A robot wrist swings in a fork, held by a reducer on one side, and needs a stub axle on the other that also carries a 10 mm drive shaft through its centre at up to 5900 rpm. With z 0 at the wrist's face, which has M3 threads at (±8, ±13.5), a 24 × 1 O-ring round its 23 mm opening and a 40.2 mm recess 2 mm deep around it, the fork's 40 × 52 × 7 bearing lies at z 6 to 13 and a belt pulley on the shaft begins at z 19; the shaft runs in two 10 × 19 × 5 bearings, set as far apart as they go, and a 10 × 17 × 5 seal must keep the wrist's grease from the belt. It carries about 300 N, and 400 are needed a year.

Everything has to fit in the 19 mm between wrist and pulley. I turn it from C45 bar, so that the bearing seats wear well, in two chuckings. The first cuts the journal and the seat at z 0; the second grips the journal in soft jaws bored in place, and the other seat must run true to it within 0.02 mm.

Outside, a 40.01 mm journal takes the fork's bearing with a light press. A 43 mm collar from z 13 stops it and touches its inner ring only. The same journal enters the wrist's recess loosely, so the fork's bearing centres the trunnion and its screws are tightened last.

Inside, a 19 mm seat at each end, 5 deep, puts the shaft's bearings 14 mm apart between centres. A 17 mm seat between them holds the seal, and a 14.5 mm bore remains as its shoulder. A sharp mouth at z 14 could shave the seal as it is pressed in, so the seat has a 0.3 mm chamfer there, which leaves 0.7 mm of the bearing's 1 mm shoulder.

Four M3 screws pass between the bearing seats and the journal. Their heads are sunk 9 mm, clear of the pulley, and 10 mm of steel remains under them.

The part in build123d (millimetres):

```python
"""Trunnion."""

from math import acos, cos, radians, sin, tan
from typing import NamedTuple
from build123d import *

PITCH = {3: 0.5, 4: 0.7, 5: 0.8, 6: 1.0, 8: 1.25, 10: 1.5, 12: 1.75}
CLEAR = {3: 3.4, 4: 4.5, 5: 5.5, 6: 6.6, 8: 9, 10: 11, 12: 13.5}
LEAD_IN = 0.5
FIT, WIDE_FIT = 0.04, 0.1  # what comes off a spigot that enters an H7 seat, and off a reducer's pilot
Z = Vector(0, 0, 1)


def polar(r, angle):
    return r * cos(radians(angle)), r * sin(radians(angle))


def ring(pcd, count, start=0):
    return [polar(pcd / 2, start + 360 * k / count) for k in range(count)]


def corners(a, b):
    return [(a, b), (-a, b), (-a, -b), (a, -b)]


class Dowel(NamedTuple):
    """A diamond pin that clocks a face; half of it lies on each side. Its head has the same play as the pilot beside it."""
    d: float
    length: float
    at: tuple
    play: float = FIT


class Cycloid(NamedTuple):
    """A two-stage cycloidal reducer. Heights count from its output face toward the motor."""
    carrier: float
    case: float
    flange: float
    pilot: float
    flange_from: float
    flange_to: float
    length: float
    case_holes: list
    case_screw: int
    output_holes: list
    output_screw: int
    planets: list
    hub: float  # of the input gear, where the lip seal runs
    seal: float
    motor_at: float
    ratio: int
    output_dowel: Dowel
    case_dowel: Dowel


CLUSTERS = [polar(r, a + b) for a in (60, 180, 300) for r, b in ((70, -17), (70, 0), (70, 17), (49.5, 0))]
ROWS = [(s * u, v) for s in (1, -1) for u, v in ((31, -20), (34, 0), (31, 20))]
RV110 = Cycloid(168, 192, 250, 182, 55, 75, 95, ring(226, 12), 8, CLUSTERS, 12, ring(84, 3), 40, 55, 121, 111, Dowel(10, 24, polar(70, 28)), Dowel(8, 24, polar(113, -45), WIDE_FIT))
RV25 = Cycloid(100, 120, 148, 118, 27, 45, 63, ring(134, 16, 11.25), 5, ROWS, 10, ring(52, 2, 90), 32, 45, 141, 121, Dowel(8, 20, polar(41, 58)), Dowel(5, 20, polar(67, 0), WIDE_FIT))
CHEEK_FLOOR = 71
PULLEY_Y = 77  # where the pulley begins, from the wrist's middle; the part's z = 0 lies at TRUNNION_Y
PINION_Y = 38
MITRE_BACK = 20
TRUNNION_SCREWS = corners(8, 13.5)


def at_z(z):
    return Plane.XY.offset(z)


def on(plane, points):
    return [plane.from_local_coords((u, v, 0)) for u, v in points]


def outline(plane, points):
    """A closed sketch through points (u, v); (u, v, r) rounds that corner."""
    turns = []
    for before, p, after in zip(points[-1:] + points[:-1], points, points[1:] + points[:1]):
        here = Vector(p[0], p[1])
        a, b = (Vector(before[0], before[1]) - here).normalized(), (Vector(after[0], after[1]) - here).normalized()
        r, half = p[2] if len(p) > 2 else 0, acos(max(-1, min(1, a.dot(b)))) / 2
        turns.append([here + a * (r / tan(half)), here + (a + b).normalized() * (r / sin(half) - r), here + b * (r / tan(half))] if r else [here])
    edges = []
    for turn, following in zip(turns, turns[1:] + turns[:1]):
        if len(turn) > 1:
            edges.append(Edge.make_three_point_arc(*turn))
        if (following[0] - turn[-1]).length > 1e-6:
            edges.append(Edge.make_line(turn[-1], following[0]))
    return plane * Face(Wire(edges))


def turned(points, plane=Plane.XY):
    """Half section of a round piece about the plane's normal: points (diameter, height) or (diameter, height, radius)."""
    return outline(Plane(plane.origin, x_dir=plane.x_dir, z_dir=-plane.y_dir), [(p[0] / 2, *p[1:]) for p in points])


class Holes(NamedTuple):
    """Like holes that start at spots and go along way. head: a counterbore (diameter, height) above the spot."""
    kind: str  # drilled, reamed, bored (flat floor), seat (H7, with a lead-in), dowel (reamed, blind), tapped (blind) or threaded (through)
    spots: list
    way: Vector
    d: float
    depth: float
    head: tuple = ()
    cored: float = 0  # what the casting or an earlier hole leaves open
    sink: float = 0  # diameter of a countersink of 90 degrees

    @property
    def drill_depth(self):
        return self.depth + 3 * PITCH[self.d] if self.kind == "tapped" else self.depth + (self.kind == "dowel")

    @property
    def lead_in(self):
        """The large seats take O-rings."""
        return 2 * LEAD_IN if RV25.pilot <= self.d <= RV110.pilot else LEAD_IN

    def section(self):
        d, depth = self.d, self.depth
        top = [(0, -self.head[1]), (self.head[0], -self.head[1]), (self.head[0], 0), (d, 0)] if self.head else [(0, 0), (d, 0)]
        if self.kind == "seat":
            top = [(0, 0), (d + 2 * self.lead_in, 0), (d, self.lead_in)]
        if self.sink:
            top = [(0, 0), (self.sink, 0), (d, (self.sink - d) / 2)]
        if self.kind in ("tapped", "dowel"):
            core = d - (PITCH[d] if self.kind == "tapped" else 0.2)
            return top + [(d, depth), (core, depth), (core, self.drill_depth), (0, self.drill_depth + core / 2 * tan(radians(20)))]
        return top + [(d, depth), (0, depth)]

    def seats(self, lift=0):
        """Where the screws stand: the head on the spot, or lift above it."""
        return [Location(Plane(p - self.way * lift, z_dir=-self.way)) for p in self.spots]

    def threads(self):
        return [{"male": False, "d": self.d, "pitch": PITCH[self.d], "from": list(p), "to": list(p + self.way * self.depth)} for p in self.spots]


def drill(*groups):
    for holes in groups:
        tool = Solid.revolve(turned(holes.section()), 360, Axis.Z)
        add([tool.moved(Location(Plane(p, z_dir=holes.way))) for p in holes.spots], mode=Mode.SUBTRACT)


J5_BEARING = (40, 52, 7)
TRUNNION_Y = PINION_Y + MITRE_BACK


def chamfered(steps, bore=0, c=LEAD_IN):
    """Half section of a shaft from steps (diameter, from, to), with a lead-in at each end and each rising shoulder."""
    points = []
    for k, (d, start, end) in enumerate(steps):
        before, after = steps[k - 1][0] if k else bore, steps[k + 1][0] if k + 1 < len(steps) else bore
        points += [(d - 2 * c, start), (d, start + c)] if d - before > 2 * c + 0.5 else [(d, start)]
        points += [(d, end - c), (d - 2 * c, end)] if d - after > 2 * c + 0.5 else [(d, end)]
    return [(bore, steps[0][1]), *points, (bore, steps[-1][2])]


TRUNNION_LENGTH = PULLEY_Y - TRUNNION_Y
TRUNNION_STEPS = [(J5_BEARING[0] + 0.01, 0, CHEEK_FLOOR - TRUNNION_Y), (43, CHEEK_FLOOR - TRUNNION_Y, TRUNNION_LENGTH)]
TRUNNION_BORE, TRUNNION_SEAT = 14.5, (19, 5)  # the outer rings of the bearings 6800 slide in
CROSS_SEAL, CROSS_SEAL_Z = (17, 5), 7  # between the bearings; it keeps the wrist's grease off the belt
CROSS_SEAL_LEAD_IN = 0.3  # keeps the seat's mouth from shaving the seal, and leaves the bearing 0.7 of shoulder
TRUNNION_FIXING = Holes("drilled", on(at_z(10), TRUNNION_SCREWS), -Z, CLEAR[3], 10, (6, TRUNNION_LENGTH - 10))

with BuildPart() as part:
    revolve(turned(chamfered(TRUNNION_STEPS, TRUNNION_BORE)), Axis.Z)
    drill(Holes("seat", [Z * 0], Z, *TRUNNION_SEAT), Holes("seat", [Z * TRUNNION_LENGTH], -Z, *TRUNNION_SEAT), TRUNNION_FIXING)
    drill(Holes("bored", [Z * (TRUNNION_LENGTH - TRUNNION_SEAT[1])], -Z, CROSS_SEAL[0], TRUNNION_LENGTH - TRUNNION_SEAT[1] - CROSS_SEAL_Z, sink=CROSS_SEAL[0] + 2 * CROSS_SEAL_LEAD_IN))

result = part.part
```
